This part closes the top of a round liquid tank in a benchtop chiller, and carries the neck through which the user fills and brushes it.

- Datum: tank axis, seen from above, with x towards the level tube.
- Tank shell: stainless 304, 176 mm outside, 0.91 mm wall, with three upward tabs 8 mm wide at 130°, 20° and −105°.
- Filler neck: stainless 304 tube, 56 mm outside and 50 mm inside, upright at x = 51.83, y = −2.32 mm. It stands on this part with a tight joint.
- A 45 mm bottle brush must pass without catching.
- Yearly need: 1,500.
- Someone may lean on the cabinet with 200 N. About 23 mm of rigid foam spreads this over the part.
- Splashes and vapour of water and glycol, −20 to 25 °C.

Leaning sets the thickness here, since the liquid does not press on the lid. Spread over the disc, 200 N gives 200 / (π × 88²) = 0.0082 MPa. A flat disc held at its rim then sees 1.24 × 0.0082 × (88 / 1.21)² = 54 MPa, and about twice that at the edge of the opening. That is well below the 205 MPa at which 304 yields. Sheet of 0.91 mm, like the shell's, would come to about 190 MPa.

So the lid is laser cut from 1.21 mm stainless 304, which welds to shell and neck and is passivated afterwards. At 1,500 a year a press tool would not pay.

The opening is 50 mm, equal to the neck's bore. The neck stands on the sheet and is welded round its outside, and the brush meets no step on its way in or out. The disc is as wide as the shell, which leaves the outer seam open to the torch. Three notches of 8.3 mm fit over the shell's tabs and, with the right face up, fix the side on which the neck stands.

The part in FreeCAD (millimetres):

```python
"""Tank lid."""

import math

import FreeCAD as App
import Part
from FreeCAD import Vector

SHEET = 1.21
SCALE_AT = (169, 431)
FILLER_AT = (-80, 200)
NECK_BORE = 50
TANK_AT = (-126, 224)
TANK_R = 88
TANK_WALL = 0.91
TANK_TABS, TANK_TAB_W = (130, 20, -105), 8
LEVEL_X = -8
TANK = App.Placement(
    Vector(*TANK_AT, 0),
    App.Rotation(Vector(0, 0, 1), math.degrees(math.atan2(SCALE_AT[0] - TANK_AT[1], LEVEL_X - TANK_AT[0]))),
)  # its x points at the level tube


def in_tank(point):
    return TANK.inverse().multVec(Vector(*point, 0))


def tank_end():
    disc = Part.makeCylinder(TANK_R, SHEET)
    depth, width = 2 * (TANK_WALL + 0.2), TANK_TAB_W + 0.3
    slot = Part.makeBox(depth, width, 2 * SHEET, Vector(TANK_R - depth / 2, -width / 2, -SHEET))
    return disc.cut([slot.rotated(Vector(0, 0, 0), Vector(0, 0, 1), angle) for angle in TANK_TABS])


neck = Part.makeCylinder(NECK_BORE / 2, 9, in_tank(FILLER_AT) + Vector(0, 0, -6))

result = tank_end().cut(neck).removeSplitter()
Part.show(result)
```
